Design the plate that closes the side of a steel pallet between its two fork tubes and passes the floor anchor's pull up into the deck. The pallet carries a welding robot.

- The gap between the tubes is 210 mm wide. From the floor to the underside of the deck it is 80 mm high.
- The plate's upper edge is welded to the deck, 20 mm thick, with its outer face flush with the deck's edge.
- An anchor tab, 100 mm wide and 10 mm thick, is welded to the outer face at floor level. Its anchor hole lies 35 mm out from that face.
- In an emergency stop the anchor pulls down on the tab with about 2 kN.
- It stands indoors on concrete and is painted with the pallet.
- Each pallet has one on either side, which makes 800 a year.

The gap fixes the outline at 208 × 80 mm, so thickness is the only real choice. The anchor pulls 35 mm outside the plate, and the plate has to take that as bending.

The plate is 2 mm shorter than the gap, which leaves 1 mm at either end. The fork tubes can each be over a millimetre too wide, and half of that from each goes into the gap, so a plate of 210 mm could be over a millimetre too long to go in. At 208 mm it still fits between tubes that are each 2 mm too wide.

With 10 mm, the lever to its middle is 40 mm and the moment 80 N m. If only the 100 mm behind the tab works, the stress is 80,000 / (100 × 10² / 6) = 48 MPa, well below the 235 MPa yield of S235. A 5 mm plate would see 75,000 / (100 × 5² / 6) = 180 MPa, too near yield for a welded joint that is loaded in jerks.

It is a plain laser-cut rectangle with no holes. S235 welds readily to the deck and the tab.

The model, in OpenSCAD:

```openscad
// Short apron. It lies flat here, with the middle of one face on the origin: x runs along the gap, y from floor to deck, and z through the thickness.

$fn = 96;

THIN_PLATE = 10;
FORK_TUBE = [200, 80];
FORK_TUBE_X = [-70, 340];
END_PLAY = 1;  // at either end, for fork tubes that are too wide
APRON_X = [FORK_TUBE_X[0] + FORK_TUBE[0] / 2, FORK_TUBE_X[1] - FORK_TUBE[0] / 2];

// A flat plate
module plate(size, thick) {
    linear_extrude(thick)
        square(size, center = true);
}

plate([APRON_X[1] - APRON_X[0] - 2 * END_PLAY, FORK_TUBE[1]], THIN_PLATE);
```
